Two pale marks glow at the front of a small drone, so that the pilot can see which way it points. Please design the piece that glows. One shape should serve left and right; we need 200,000 a year.

It sits on the end of a black bar. Take the bar's upper front edge as the origin, y backward and z up.

- Bar: flat top at z 0, 2.9 mm deep and 4.4 mm wide at this end, with an upright back face.
- Lamp: 3 mm across, pointing forward, axis at z −2.8 and tip at y 4.54, behind the bar and centred on it. The bar blocks its direct light.
- Roof: begins 1.7 mm behind the bar's front edge and leaves 1.9 mm free above the bar.
- Body: just behind the bar, the inner face of its side wall stands 2.08 mm outward of the lamp's axis; further back there is more room.

The glow must show from the front and from above. There is no load beyond a finger's touch.

The lamp sits behind the bar and below its top, so the window has to fetch the light and carry it over. I make it an L in section: a plate on the bar and a leg down its back.

The leg reaches 4 mm down, across the lamp's axis at 2.8 mm, and its back face lies 0.4 mm from the lamp's tip. Light enters there and spreads up into the plate, which is 1.3 mm thick and stays inside the 1.9 mm under the roof. Its front 1.7 mm lies ahead of the roof and shows from above. The plate's front edge lies flush with the bar and its rear edge is bevelled.

The width is 3.8 mm, 0.3 mm inside the bar's end on each side. The section is symmetrical across its width, so one shape fits both ends. At 4.2 mm the leg's outer front corner would run 0.02 mm into the body's side wall; 3.8 mm leaves 0.18 mm there.

Opal polycarbonate scatters the light, so the whole piece glows. It is injection moulded, parted level with the bar's top and drawn up and down, for which its front and back faces slope. Its two ends lean in by 1° away from the parting, 0.07 mm each over the leg; upright ends would scrape along the mould. The leg also locates the piece for gluing.

The model, in CadQuery:

```python
"""Nose window."""

import cadquery as cq

NOSE_Y = -68.7
FASCIA_FRONT = -70.2
FASCIA_BACK = NOSE_Y + 1.4
WINDOW_W = 3.8  # at the parting; clears the body's side wall by 0.18
WINDOW_T = 1.3
WINDOW_LEG = 4
END_SLOPE = 0.0175  # 1 degree of draft

# its leg leads the lamp's light up
back = FASCIA_BACK - FASCIA_FRONT
window = (
    cq.Workplane("YZ")
    .polyline([
        (0, 0),
        (back, 0),
        (back + 0.1, -WINDOW_LEG),
        (back + WINDOW_T - 0.1, -WINDOW_LEG),
        (back + WINDOW_T, 0),
        (back + 0.4, WINDOW_T),
        (0.2, WINDOW_T),
    ])
    .close()
    .extrude(WINDOW_W, both=True)  # too wide, for the trim that follows
)

# trims the ends, which lean in up and down from the parting at z 0
half, reach = WINDOW_W / 2, WINDOW_LEG + 1
tip = half - END_SLOPE * reach
trim = (
    cq.Workplane("XZ")
    .workplane(offset=-5)
    .polyline([(half, 0), (tip, reach), (-tip, reach), (-half, 0), (-tip, -reach), (tip, -reach)])
    .close()
    .extrude(6)
)

result = window.intersect(trim)
```
